The tail of a survey drone is a hollow cone in two halves, with a fin below that serves as a ground support; this is the left half. Measured x aft from the nose and z up from the ground, it meets the right half on the centre plane. It meets the fuselage, about 170 mm wide there, at a seam through x 1,308, z 280 that leans 22° aft, over a 26 mm wide inner ring. It ends at x 1,905 round a 77 mm ring centred at z 330, with M3 screws 23 mm ahead of the end. A tail mounting fills the top above z 328 from x 1,552 to 1,857, a skid closes the fin at z 4 from x 1,771 to 1,850, and an antenna whose thread needs a 6.5 mm hole stands on the crown at x 1,379. A controller at x 1,330 to 1,410 needs cooling air. The motor pushes with 110 N, the ground with about 40 N in a hard landing, and in a gust at top speed the two tail panels together lift with 195 N at x 1,681. Sun and rain; 100 a year.

At 100 a year, a large, thin, curved shell suits vacuum forming: one simple mould, no costly tool. ASA stands sun and rain. Splitting on the centre plane leaves a half about 85 mm deep that opens toward the mould's mouth, so cone and fin come out as one piece, with no joint between them.

The wall is 1.3 mm. Half the thrust, 55 N, on about 160 mm² of wall at the motor end is only 0.3 MPa. The tail's lift in a gust asks more: 195 N on a lever of 343 mm is 67 N m at the first belly slot, where the two halves keep a section modulus of about 23,000 mm³, so 2.9 MPa. The slot's narrow ends may raise that sixfold, to 17 MPa, still under half of the 40 MPa or so at which ASA yields; stiffness decides.

The router trims the slanted seam, the bed for the tail mounting with 0.2 mm of play, and the holes. The side screw has its own 3.4 mm hole; the top and bottom ones lie on the centre plane, half in each shell. Air enters through five belly slots, of which this half holds 32 mm each, and leaves through four side slots 30 mm long. All are 4.5 mm wide, so the skin between them stays continuous.

The part in FreeCAD (millimetres):

```python
"""Left cone."""

import math
import FreeCAD as App
import Part
from FreeCAD import Vector

HULL_WALL = 1.3
BOND = 0.08
FIT = 0.12
SEAM = 0.4  # half the gap at the slanted seam, and the whole gap at the motor end
HULL = (
    (0, 0, 203, 203, 203, 2, 2),
    (25, 44, 159, 210, 266, 2.1, 2.1),
    (100, 84, 130, 220, 322, 2.2, 2.2),
    (250, 118, 112, 233, 371, 2.4, 2.4),
    (450, 132, 109, 247, 401, 2.5, 2.5),
    (650, 134, 109, 250, 408, 2.5, 2.5),
    (880, 131, 113, 252, 407, 2.5, 2.5),
    (1100, 111, 137, 262, 402, 2.4, 2.4),
    (1345, 79, 195, 288, 391, 2.2, 2.2),
    (1600, 53, 254, 313, 377, 2.1, 2.1),
    (1780, 43, 283, 326, 371, 2, 2),
    (1865, 40, 290, 330, 370, 2, 2),
    (1940, 40, 290, 330, 370, 2, 2),
)
CONE_SPAN = (1220, 1930)
TAIL_END, THRUST_Z = 1905, 330
RING_X = 1308
RING_Z = 280
RING_SLANT = 22
SADDLE_NOTCH = ((1552, 400), (1552, 328, 8), (1857, 328, 8), (1857, 400))  # bed of the tail mounting, which is a piece of its own
SIDE_VENTS, SIDE_VENT_X, SIDE_VENT_Z, SIDE_VENT_PITCH, SIDE_VENT_LENGTH = 4, 1652, 290, 13, 30
BELLY_VENTS, BELLY_VENT_X, BELLY_VENT_PITCH, BELLY_VENT_LENGTH, VENT = 5, 1338, 13, 64, 4.5
REAR_ANTENNA_X = 1379
FIN = ((-6, 1800, 1849, 0.1, 0), (4, 1773, 1848, 0.1, 0), (20, 1747, 1846, 0.1, 0), (45, 1724, 1843, 0.1, 0), (80, 1697, 1839, 0.1, 0), (120, 1666, 1834, 0.1, 0),
       (160, 1634, 1829, 0.1, 0), (200, 1603, 1825, 0.1, 0), (235, 1575, 1821, 0.1, 0), (260, 1550, 1818, 0.1, 1.5), (285, 1520, 1816, 0.1, 5), (305, 1495, 1814, 0.1, 9))
BLADE_EDGE = 2.2  # radius of the fin's trailing edge
FOOT_H = 4
ROOT_Y = 140
FIREWALL_SCREW = 23


def sin(degrees):
    return math.sin(math.radians(degrees))


def cos(degrees):
    return math.cos(math.radians(degrees))


def tan(degrees):
    return math.tan(math.radians(degrees))


def block(x0, x1, y0, y1, z0, z1):
    return Part.makeBox(x1 - x0, y1 - y0, z1 - z0, Vector(x0, y0, z0))


def line(a, b):
    return Part.LineSegment(a, b).toShape()


def outline(points, grow=0.0):
    """A polygon of (x, y) or (x, y, corner radius); corners that are rounded or grown must be square."""
    corners = []
    for k, (x, y, *radius) in enumerate(points):
        corner = Vector(x, y, 0)
        back = (Vector(*points[k - 1][:2]) - corner).normalize()
        ahead = (Vector(*points[(k + 1) % len(points)][:2]) - corner).normalize()
        corner = corner - (back + ahead) * grow
        r = radius[0] + grow if radius else 0
        corners.append((r, corner + back * r, corner + (back + ahead) * (r * (1 - math.sqrt(0.5))), corner + ahead * r))
    edges = []
    for (r, start, middle, end), following in zip(corners, corners[1:] + corners[:1]):
        if r:
            edges.append(Part.Arc(start, middle, end).toShape())
        edges.append(line(end, following[1]))
    return Part.Face(Part.Wire(edges))


def sideways(face, y0=-200, y1=200):
    """A side view (x, z) drawn out across the aircraft."""
    upright = face.rotated(Vector(0, 0, 0), Vector(1, 0, 0), 90)
    return upright.translated(Vector(0, y0, 0)).extrude(Vector(0, y1 - y0, 0))


def upward(face, z0, z1):
    return face.translated(Vector(0, 0, z0)).extrude(Vector(0, 0, z1 - z0))


def oblong(width, height, radius, at):
    x, y = at
    return outline(tuple((x + i * width / 2, y + j * height / 2, radius) for i, j in ((-1, -1), (1, -1), (1, 1), (-1, 1))))


def running(steps):
    """The running total of steps, from 0."""
    totals = [0.0]
    for step in steps:
        totals.append(totals[-1] + step)
    return totals


def interval(knots, s):
    """The index of the last knot that isn't beyond s."""
    return sum(knot <= s for knot in knots) - 1


def spline(points, knots, first, last):
    """A cubic spline through points at given knots, with the given derivatives at its ends."""
    steps = [b - a for a, b in zip(knots, knots[1:])]
    rates = [(b - a) * (1 / h) for a, b, h in zip(points, points[1:], steps)]
    rows = [(first, 0.0)]
    for k in range(1, len(points) - 1):
        g, h = steps[k - 1], steps[k]
        known, share = rows[-1]
        pivot = 2 * (g + h) - h * share
        rows.append(((rates[k - 1] * (3 * h) + rates[k] * (3 * g) - known * h) * (1 / pivot), g / pivot))
    slopes = [last]
    for known, share in reversed(rows):
        slopes = [known - slopes[0] * share] + slopes

    poles = [points[0], points[0] + slopes[0] * (steps[0] / 3)]
    for k in range(1, len(points) - 1):
        h, ratio = steps[k], steps[k - 1] / steps[k]
        near = points[k] + slopes[k] * (h / 3)
        far = points[k + 1] - slopes[k + 1] * (h / 3)
        poles.append(near * (1 + ratio) - far * ratio)
    poles += [points[-1] - slopes[-1] * (steps[-1] / 3), points[-1]]
    curve = Part.BSplineCurve()
    curve.buildFromPolesMultsKnots(poles, [4] + [1] * (len(points) - 2) + [4], [float(t) for t in knots], False, 3)
    return curve.toShape()


def fair(knots, rows):
    """A smooth run through rows of sizes that never overshoots them."""
    rates = [[(v - u) / (q - p) for u, v in zip(a, b)] for a, b, p, q in zip(rows, rows[1:], knots, knots[1:])]
    slopes = [rates[0], *([2 * p * q / (p + q) if p * q > 0 else 0 for p, q in zip(a, b)] for a, b in zip(rates, rates[1:])), rates[-1]]

    def row(s):
        k = min(max(interval(knots, s), 0), len(knots) - 2)
        h = knots[k + 1] - knots[k]
        t = (s - knots[k]) / h
        return [(1 + 2 * t) * (1 - t) ** 2 * a + t * (1 - t) ** 2 * h * p + t * t * (3 - 2 * t) * b + t * t * (t - 1) * h * q
                for a, b, p, q in zip(rows[k], rows[k + 1], slopes[k], slopes[k + 1])]
    return row


def evenly(rows, count):
    """The same rows at even steps, so that a loft through them doesn't bulge."""
    knots = running(math.dist(a[:2], b[:2]) for a, b in zip(rows, rows[1:]))
    row = fair(knots, rows)
    return [row(knots[-1] * k / count) for k in range(count + 1)]


def stretch(rows, k, i):
    """How much wider a wall measures within row k than square to the surface that size i describes."""
    a, b = rows[max(k - 1, 0)], rows[min(k + 1, len(rows) - 1)]
    return math.hypot(1, (b[i] - a[i]) / (b[0] - a[0]))


def surface(rows):
    """The right side of the fuselage and cone, as a point for a place along it and an angle up from its keel; and the place for an x."""
    start, length = rows[0][0], (rows[-1][0] - rows[0][0]) * 2

    def place(x):
        return math.acos(1 - 2 * (x - start) / length)

    sizes = fair([place(r[0]) for r in rows], [r[1:] for r in rows])

    def point(s, angle):
        half, keel, mid, crown, low, high = sizes(s)
        rise, n = (keel - mid, low) if angle < 90 else (crown - mid, high)
        r = (abs(cos(angle)) ** n + abs(sin(angle)) ** n) ** (-1 / n)
        y = half * r * sin(angle)
        draft = math.copysign(0.05 * (n - 2) * y, rise)
        return Vector(start + length * (1 - math.cos(s)) / 2, y, mid + (rise - draft) * r * abs(cos(angle)))
    return point, place


point, place = surface(HULL)


def normal(s, angle):
    return (point(s, angle + 0.05) - point(s, angle - 0.05)).cross(point(s + 1e-4, angle) - point(s - 1e-4, angle)).normalize()


def spot(x):
    """The place on the fuselage's crown at x, and the direction pointing out."""
    out = normal(place(x), 180)
    return point(place(x), 180), Vector(out.x, 0, out.z).normalize()


def body(stations, inset):
    """The right half of the fuselage and cone, lofted through sections that lie inset under its skin."""
    sections = []
    for x in stations:
        s = place(x)
        run = running((point(s, a + 2) - point(s, a)).Length for a in range(0, 180, 2))
        angles = [0]
        for k in range(1, 20):
            d = run[-1] * k / 20
            i = interval(run, d)
            angles.append(2 * (i + (d - run[i]) / (run[i + 1] - run[i])))
        angles.append(180)
        points = [point(s, a) - normal(s, a) * inset for a in angles]
        end = points[10].x if x in (stations[0], stations[-1]) else None
        points = [Vector(p.x if end is None else end, p.y if 0 < k < 20 else 0, p.z) for k, p in enumerate(points)]
        ways = [(point(s, a + 0.1) - point(s, a)).normalize() * (points[1] - points[0]).Length for a in (0, 179.9)]
        side = spline(points, list(range(21)), *ways)
        sections.append(Part.Wire([side, line(points[-1], points[0])]))
    return Part.makeLoft(sections, True, False, False, 8)


def foil_point(chord, side, share, grow):
    """A point of one side of an aerofoil, at a share of its chord, grow outside its sharp-edged core."""
    height, crest, straight = side
    if share < crest:
        u = 1 - share / crest
        z, out = height * math.sqrt(1 - u * u), Vector(-u * height / crest, math.sqrt(1 - u * u), 0)
    else:
        bend = min(share, straight) - crest
        slope = height / (1 - (crest + straight) / 2) * bend / (straight - crest)
        z, out = height - slope * bend / 2 - slope * max(share - straight, 0), Vector(slope, 1, 0)
    return Vector(share * chord, z * chord, 0) + out.normalize() * grow


def half_foil(chord, side, grow):
    """One side of an aerofoil in the XY plane: curved front, straight rear, and a round trailing edge."""
    _, crest, straight = side
    shares = [crest * (1 - cos(7.5 * k)) for k in range(12)] + [crest + (straight - crest) * k / 8 for k in range(9)]
    usual = [foil_point(1, (0.06, crest, straight), share, 0.005) for share in shares]  # sections of one loft share their knots
    points = [foil_point(chord, side, share, grow) for share in shares]
    steps = running((b - a).Length for a, b in zip(usual, usual[1:]))
    rear, end = foil_point(chord, side, 1, grow), Vector(chord + grow, 0, 0)
    run = (rear - points[-1]).normalize()
    rates = [(points[k] - points[k - 1]).Length / (steps[k] - steps[k - 1]) for k in (1, -1)]
    front = spline(points, steps, Vector(0, 1, 0) * rates[0], run * rates[1])
    # the trailing edge's arc leaves the straight rear tangentially
    reach = (end - rear).Length
    across = (end - rear).normalize()
    bisector = run + across
    middle = rear + bisector * (reach / 2 / bisector.dot(across))
    return Part.Wire([front, line(points[-1], rear), Part.Arc(rear, middle, end).toShape(), line(end, points[0])])


def blade_half(rows, inset):
    """The right half of the fin."""
    rows, sections = evenly(rows, 24), []
    for k, (z, lead, trail, ratio, swell) in enumerate(rows):
        lead += inset * (stretch(rows, k, 1) - 1)
        section = half_foil(trail - lead, (ratio / 2, 0.3, 0.7), BLADE_EDGE + swell - inset)
        sections.append(section.translated(Vector(lead, 0, z)))
    return Part.makeLoft(sections, True, False, False, 8)


def hull(inset, start, end):
    """The right half of the fuselage's body between two x."""
    first, last = math.sqrt(start), math.sqrt(end)
    count = round((last - first) / 0.4)
    return body([(first + (last - first) * k / count) ** 2 for k in range(count + 1)], inset)


def cone_form(inset):
    return hull(inset, *CONE_SPAN).fuse(blade_half(FIN, inset))


REAR_ANTENNA_AT = spot(REAR_ANTENNA_X)
CONE_SCREWS = [(Vector(TAIL_END - FIREWALL_SCREW, 0, THRUST_Z) + out * HULL[-1][1], out)
               for out in (Vector(0, 0, 1), Vector(0, 1, 0), Vector(0, 0, -1))]
SMA = 6.5
CONE_HOLES = [(REAR_ANTENNA_AT, SMA), *((at, 3.4) for at in CONE_SCREWS)]


def drills(holes):
    return [Part.makeCylinder(d / 2, 8, at - out * 4, out) for (at, out), d in holes]


def ahead_of_ring():
    """All that lies ahead of the ring seam, in side view."""
    low, high = (RING_X + (z - RING_Z) * tan(RING_SLANT) + SEAM for z in (100, 450))
    return outline(((low, 100), (low - 300, 100), (high - 300, 450), (high, 450)))


def side_vents():
    return [oblong(VENT, SIDE_VENT_LENGTH, VENT / 2 - 0.1, (SIDE_VENT_X + k * SIDE_VENT_PITCH, SIDE_VENT_Z + k)) for k in range(SIDE_VENTS)]


def belly_vents():
    return [oblong(VENT, BELLY_VENT_LENGTH, VENT / 2 - 0.1, (BELLY_VENT_X + k * BELLY_VENT_PITCH, 0)) for k in range(BELLY_VENTS)]


def cone_cuts():
    return [ahead_of_ring(), outline(SADDLE_NOTCH, 0.2)]


def make_right_cone():
    """Half of the tail cone, with the ventral fin."""
    part = cone_form(0).cut(cone_form(HULL_WALL))
    part = part.common(block(CONE_SPAN[0] + 10, TAIL_END - SEAM, BOND, ROOT_Y, FOOT_H + FIT, 500))
    part = part.cut([sideways(face) for face in cone_cuts() + side_vents()] + [upward(face, 150, 260) for face in belly_vents()])
    part = part.cut(drills(CONE_HOLES))
    return part.removeSplitter()


piece = make_right_cone()

result = piece.mirror(Vector(0, 0, 0), Vector(0, 1, 0))
Part.show(result)
```
